Two servo motors in a machine-tool table each need a pinion, and one design should serve both: 300 a year. The motor's shaft is 24 mm across and ends 58 mm from the flange face, with a key 8 mm wide and 25 mm long centred 44 mm from that face. The mating gears have module 2, a 20° pressure angle and 40 or 88 teeth, at centres of 64 and 112 mm; their teeth span 43 to 63 mm from the flange face. A shaft seal's housing ends at 23 mm. Peak torque is 36 N m, speed up to 2,500 rpm, both ways, in oil. The pinion must not creep along the shaft.

The centre distances settle the tooth count: 2 × 64/2 − 40 = 24, and 2 × 112/2 − 88 = 24 as well. The teeth are 18 mm wide, 1 mm inside the mating gear at each end. At 36 N m the tooth force is 36/0.024 = 1,500 N, and root bending is about 1,500/(18 × 2 × 0.34) = 123 MPa, modest for case-hardened 16MnCr5.

A hub 14 mm long reaches back towards the motor, so the bore covers the whole key and still clears the seal's housing by 7 mm. The hub is 42 mm across, just under the 43 mm root circle, which lets the hob run out over it. An M6 set screw through the hub presses on the key and stops the gear creeping. Over the keyway, 5.7 mm of hub is left for its thread. The bore is ground after hardening so that the teeth run true.

The part in CadQuery (millimetres):

```python
"""Motor gear. z runs along the shaft, away from the motor; z = 0 lies 34 mm from the motor's flange face."""

import math
import cadquery as cq


def polar(radius, angle):
    return radius * math.cos(math.radians(angle)), radius * math.sin(math.radians(angle))


PRESSURE_ANGLE, BACKLASH = 20, 0.08  # of a spur mesh
GEAR_MODULE, GEAR_W, GEAR_GAP, MOTOR_TEETH = 2, 18, 10, 24  # GEAR_GAP: from z = 0 to the teeth
MOTOR_HUB_D, MOTOR_HUB_L = 42, 14
MOTOR_KEY_W, MOTOR_KEY_DEPTH = 8, 3.3
MOTOR_SHAFT_D = 24
SET_SCREW_D, SET_SCREW_DEPTH = 6, 9


def toothed(module, teeth, plane):
    """An involute wheel's outline, with a tooth on +x."""
    pitch, pressure = module * teeth / 2, math.radians(PRESSURE_ANGLE)
    base = pitch * math.cos(pressure)

    def half(radius):
        roll = math.acos(min(base / radius, 1))
        return math.degrees((math.pi * module / 2 - BACKLASH / 2) / 2 / pitch + math.tan(pressure) - pressure - math.tan(roll) + roll)

    root, tip = pitch - 1.25 * module, pitch + module
    wire = plane.moveTo(*polar(root, -half(root)))
    for k in range(teeth):
        at = 360 * k / teeth
        wire = (
            wire.lineTo(*polar(base, at - half(base)))
            .threePointArc(polar(pitch, at - half(pitch)), polar(tip, at - half(tip)))
            .threePointArc(polar(tip, at), polar(tip, at + half(tip)))
            .threePointArc(polar(pitch, at + half(pitch)), polar(base, at + half(base)))
            .lineTo(*polar(root, at + half(root)))
            .threePointArc(polar(root, at + 180 / teeth), polar(root, at + 360 / teeth - half(root)))
        )
    return wire.close()


GEAR_Z = (GEAR_GAP, GEAR_GAP + GEAR_W)
HUB_Z = GEAR_GAP - MOTOR_HUB_L
SET_SCREW_Z = GEAR_GAP - MOTOR_HUB_L / 2
bore = MOTOR_SHAFT_D / 2

hub = (
    cq.Workplane("XY", origin=(0, 0, HUB_Z))
    .circle(MOTOR_HUB_D / 2)
    .extrude(MOTOR_HUB_L)
    .faces("<Z")
    .edges()
    .chamfer(1)
)

# the bore, chamfered at both ends
shaft = (
    cq.Workplane("XZ")
    .polyline([
        (0, HUB_Z),
        (bore + 0.5, HUB_Z),
        (bore, HUB_Z + 0.5),
        (bore, GEAR_Z[1] - 0.5),
        (bore + 0.5, GEAR_Z[1]),
        (0, GEAR_Z[1]),
    ])
    .close()
    .revolve(360, (0, 0, 0), (0, 1, 0))
)

keyway = cq.Workplane("XY", origin=(0, 0, HUB_Z)).box(
    bore + MOTOR_KEY_DEPTH, MOTOR_KEY_W, MOTOR_HUB_L + GEAR_W, centered=(False, True, False)
)

set_screw = (
    cq.Workplane("YZ", origin=(MOTOR_HUB_D / 2, 0, SET_SCREW_Z))
    .circle(SET_SCREW_D / 2)
    .extrude(-SET_SCREW_DEPTH)
)

result = (
    toothed(GEAR_MODULE, MOTOR_TEETH, cq.Workplane("XY", origin=(0, 0, GEAR_Z[0])))
    .extrude(GEAR_W)
    .union(hub)
    .cut(shaft)
    .cut(keyway)
    .cut(set_screw)
)
```
